This wheel body drives a robotic mower and carries up to 45 N of its weight, with 9 N m of peak torque, in wet grass and grit. Measured outward from the wheel's inner face, the gearbox shaft is round, 12 mm, up to z = 17.7, then a 10 mm hexagon up to z = 38, with an M5 thread in its end; a fixed seal housing of 27 mm surrounds it up to z = 7. A soft tyre, 224 mm over its studs and 41 wide, is moulded on afterwards; its inner side is that inner face, and it wraps round the rim's inner edge, which lies at z = 3. A 60 mm cap seats at z = 41 and snaps in by five evenly spaced legs, each 5 wide, with hooks that catch 8 mm below that seat. The mower has two such wheels, so 40,000 are needed a year.

Torque goes in through a small hexagon and out through a soft tyre, so hub and rim settle the design. Glass-filled PP, injection moulded, is stiff, cheap and indifferent to water.

- **Hub:** it starts at z = 12, 5 mm clear of the seal housing. A round bore, 6 mm long, centres the wheel and a parallel hexagon turns it, both with 0.15 mm of room so that the wheel goes on by hand. At 9 N m the flats' edges see about 9,000 / (2 x 18.5 x 2.89²) = 29 MPa.
- **Clamping:** a 3 mm web lies against the shaft's end, with a 5.5 mm hole for the screw.
- **Body:** a closed 3 mm face with five sunk facets keeps grass out of the spokes from outside. Behind it, five ribs join the hub to the cap's ring and five more join that ring to the rim. The back is open toward the mower, so clippings that gather between the ribs must be brushed out.
- **Tyre:** twelve keys, 2.4 mm wide, stand out to a radius of 105 mm and drive it, so the bond doesn't work alone.
- **Cap:** five slots let its legs through to a ledge at z = 33.

The model, in FreeCAD:

```python
"""Drive wheel; z = 0 is the tyre's inner face, and the rim starts at z = 3."""

import math
import FreeCAD as App
import Part
from FreeCAD import Vector

SIDES = (-1, 1)
LEAD_IN = 0.6  # chamfer at the mouth of a seat or bore
WHEEL_W = 41
RIM_R = 103
TRIM_R = 97
TYRE_LIP = 4
RIM_Z = 3
TYRE_KEYS, TYRE_KEY_W, TYRE_KEY_R = 12, 2.4, 105  # ribs on the rim that drive the tyre
STAR_POINTS = 5
STAR_TURN = 95  # where a point of the star stands
KNEE_R, KNEE_Z = 65, 46
POCKET_R, POCKET_Z = 86, 37
WHEEL_WALL = 3
WHEEL_HUB_D, WHEEL_HUB_Z = 18, 12
WHEEL_PILOT_L, WHEEL_FIT = 6, 0.15  # the hub is centred on the shaft's round, ahead of its hexagon
CAP_R = 30
CAP_LEG_W = 5
CAP_LEG_T = 1.4
CAP_LEG_L = 8.1
WHEEL_SHAFT_D, WHEEL_SHAFT_AF = 12, 10


def tan(degrees):
    return math.tan(math.radians(degrees))


def polar(r, degrees):
    return r * math.cos(math.radians(degrees)), r * math.sin(math.radians(degrees))


def around(shape, count, start=0):
    """Copies of a shape, evenly spaced about z."""
    return [shape.rotated(Vector(0, 0, 0), Vector(0, 0, 1), start + 360 / count * k) for k in range(count)]


def polygon(points):
    """A closed wire through points (x, y, z)."""
    return Part.makePolygon([Vector(*p) for p in [*points, points[0]]])


def both(half):
    """A symmetric outline, from the corners of its half at +y."""
    return [*half, *((x, -y, r) for x, y, r in reversed(half))]


def oblong(x0, x1, half):
    return both([(x0, half, 0), (x1, half, 0)])


def outline(corners, grow=0):
    """The wire along corners (x, y, radius), larger by grow all round."""
    points = [Vector(x, y, 0) for x, y, _ in corners]
    hand = math.copysign(1, sum(a.cross(b).z for a, b in zip(points, points[1:] + points[:1])))
    runs = []
    for before, p, after, (*_, r) in zip(points[-1:] + points, points, points[1:] + points[:1], corners):
        u, v = (p - before).normalize(), (after - p).normalize()
        p = p + (u + v).cross(Vector(0, 0, hand)) * (grow / (1 + u.dot(v)))
        if r:
            r = max(r + grow * math.copysign(1, hand * u.cross(v).z), 0.2)
            half_turn = u.getAngle(v) / 2
            reach = r * math.tan(half_turn)
            middle = p + (v - u).normalize() * (r * (1 / math.cos(half_turn) - 1))
            runs.append((p - u * reach, middle, p + v * reach))
        else:
            runs.append((p,))
    edges = []
    for run, following in zip(runs, runs[1:] + runs[:1]):
        if len(run) > 1:
            edges.append(Part.Arc(*run).toShape())
        edges.append(Part.LineSegment(run[-1], following[0]).toShape())
    return Part.Wire(edges)


def block(corners, z0, z1, grow=0, draft=1):
    """An outline at z0, drawn to z1, toward which it narrows by the draft."""
    near = outline(corners, grow).translated(Vector(0, 0, z0))
    if not draft:
        return Part.Face(near).extrude(Vector(0, 0, z1 - z0))
    far = outline(corners, grow - abs(z1 - z0) * tan(draft)).translated(Vector(0, 0, z1))
    return Part.makeLoft([near, far], True, True)


def post(d, z0, z1, draft=0):
    """A boss or hole of diameter d at z0, narrowing toward z1 by the draft."""
    base, way, h = Vector(0, 0, z0), Vector(0, 0, z1 - z0), abs(z1 - z0)
    if draft:
        return Part.makeCone(d / 2, d / 2 - h * tan(draft), h, base, way)
    return Part.makeCylinder(d / 2, h, base, way)


def mouth(d, z, way, size=LEAD_IN):
    """The lead-in of a bore of diameter d, which opens at z and runs up (1) or down (-1)."""
    return post(d + 2 * size, z, z + way * (size + 0.2), 45)


def turned(profile):
    """A solid of revolution about z, from its corners (r, z)."""
    face = Part.Face(polygon([(r, 0, z) for r, z in profile]))
    return face.revolve(Vector(0, 0, 0), Vector(0, 0, 1), 360)


def hexagon(flats):
    return [(*polar(flats / math.sqrt(3), 60 * k), 0) for k in range(6)]


def star_pocket(grow=0):
    """One of the five sunk facets of a wheel's face."""
    half = [(CAP_R + 3.5, 16, 0), (*polar(KNEE_R, 29), 0), (*polar(POCKET_R + 2, 21), 0)]
    corners = [*half, (POCKET_R + 8, 0, 70), *((x, -y, r) for x, y, r in reversed(half))]
    return block(corners, KNEE_Z + 0.5, POCKET_Z - grow, grow * 1.03, 13)


def star_ray(base, ridge):
    """A tapering ridge between two quadrilaterals, each given by two corners (r, half width, z)."""
    return Part.makeLoft([polygon([a, b, (b[0], -b[1], b[2]), (a[0], -a[1], a[2])]) for a, b in (base, ridge)], True, True)


def wheel_rib(corners):
    """A drafted rib behind a wheel's face, from its corners (r, z)"""
    return Part.makeLoft([polygon([(r, s * (0.8 + (z - WHEEL_HUB_Z) * tan(0.7)), z) for r, z in corners]) for s in SIDES], True, True)


def tyre_key():
    return block(oblong(RIM_R - 1.5, TYRE_KEY_R, TYRE_KEY_W / 2), RIM_Z, WHEEL_W - TYRE_LIP, draft=0.6)


def leg_sectors(play, top, bottom, draft=1):
    """The widths of a hub cap's five legs, or with play of their slots."""
    sector = block(oblong(CAP_R - 6, CAP_R + 5, CAP_LEG_W / 2 + play), top, bottom, draft=draft)
    return around(sector, STAR_POINTS, STAR_TURN + 180 / STAR_POINTS)


step, seat, catch = WHEEL_W - TYRE_LIP, CAP_R + 0.3, WHEEL_W - CAP_LEG_L + 0.1
under = WHEEL_W - WHEEL_WALL

room = turned([(0, RIM_Z), (RIM_R - 2.6, RIM_Z), (RIM_R - 3, step - 3), (TRIM_R - 3, step - 3), (TRIM_R - 3.2, under), (POCKET_R, under + 1), (KNEE_R, KNEE_Z - WHEEL_WALL), (seat + 2, under + 2.4), (seat + 1, under), (0, under)])
room = room.cut(around(star_pocket(WHEEL_WALL), STAR_POINTS, STAR_TURN))
ray = star_ray([(29, 12.6, catch - 1), (79, 2.2, catch - 1)], [(29.5, 10, 42), (78, 1.2, 37)]).cut(post(2 * seat + 3, 0, KNEE_Z))
room = room.fuse(around(ray, STAR_POINTS, STAR_TURN)).removeSplitter()
rib = wheel_rib([(7, WHEEL_HUB_Z + 2), (10, WHEEL_HUB_Z + 2), (seat + 1.5, catch), (seat + 1.5, under + 1), (7, under + 1)])
room = room.cut(around(rib, STAR_POINTS, STAR_TURN))  # from the hub to the ring under the cap
rib = wheel_rib([(seat + 2, catch + 1), (KNEE_R, WHEEL_HUB_Z), (RIM_R, WHEEL_HUB_Z - 6), (RIM_R, KNEE_Z), (seat + 2, KNEE_Z)])
room = room.cut(around(rib, STAR_POINTS, STAR_TURN + 180 / STAR_POINTS))  # from that ring to the rim
room = room.cut(turned([(seat, catch), (seat + 2.8, catch), (seat + 3, KNEE_Z), (seat - 0.2, KNEE_Z)]))  # the ring that the cap's barbs catch on
room = room.cut(post(WHEEL_HUB_D - 0.8, WHEEL_HUB_Z, WHEEL_W, -0.8))

wheel = turned([(0, RIM_Z), (RIM_R + 0.4, RIM_Z), (RIM_R, step), (TRIM_R, step), (TRIM_R - 0.2, WHEEL_W - 0.6), (TRIM_R - 0.8, WHEEL_W), (POCKET_R, WHEEL_W + 1), (KNEE_R, KNEE_Z), (seat + 0.2, WHEEL_W + 2.5), (seat, WHEEL_W), (0, WHEEL_W)])
wheel = wheel.cut(around(star_pocket(), STAR_POINTS, STAR_TURN))
ray = star_ray([(33, 15, POCKET_Z - 0.5), (84, 4, POCKET_Z - 0.5)], [(33.4, 12, 44.5), (82, 2.5, 39.5)])
wheel = wheel.fuse(around(ray, STAR_POINTS, STAR_TURN)).removeSplitter()
wheel = wheel.fuse(around(tyre_key(), TYRE_KEYS)).removeSplitter()
wheel = wheel.cut(room)
pilot, socket = WHEEL_SHAFT_D + WHEEL_FIT, WHEEL_HUB_Z + WHEEL_PILOT_L
wheel = wheel.cut(block(hexagon(WHEEL_SHAFT_AF + WHEEL_FIT), socket, under, draft=0))  # parallel socket for the gearbox's hexagon
wheel = wheel.cut([post(pilot, WHEEL_HUB_Z, socket), mouth(pilot, WHEEL_HUB_Z, 1), post(pilot, socket, socket + 1.2, 45)])
wheel = wheel.cut(post(5.5, under, WHEEL_W))
ring = post(2 * CAP_R + 0.4, under, WHEEL_W).cut(post(2 * (CAP_R - CAP_LEG_T - 0.9), under, WHEEL_W))
wheel = wheel.cut([sector.common(ring) for sector in leg_sectors(0.3, WHEEL_W, under, 0)])

result = wheel.removeSplitter()
Part.show(result)
```
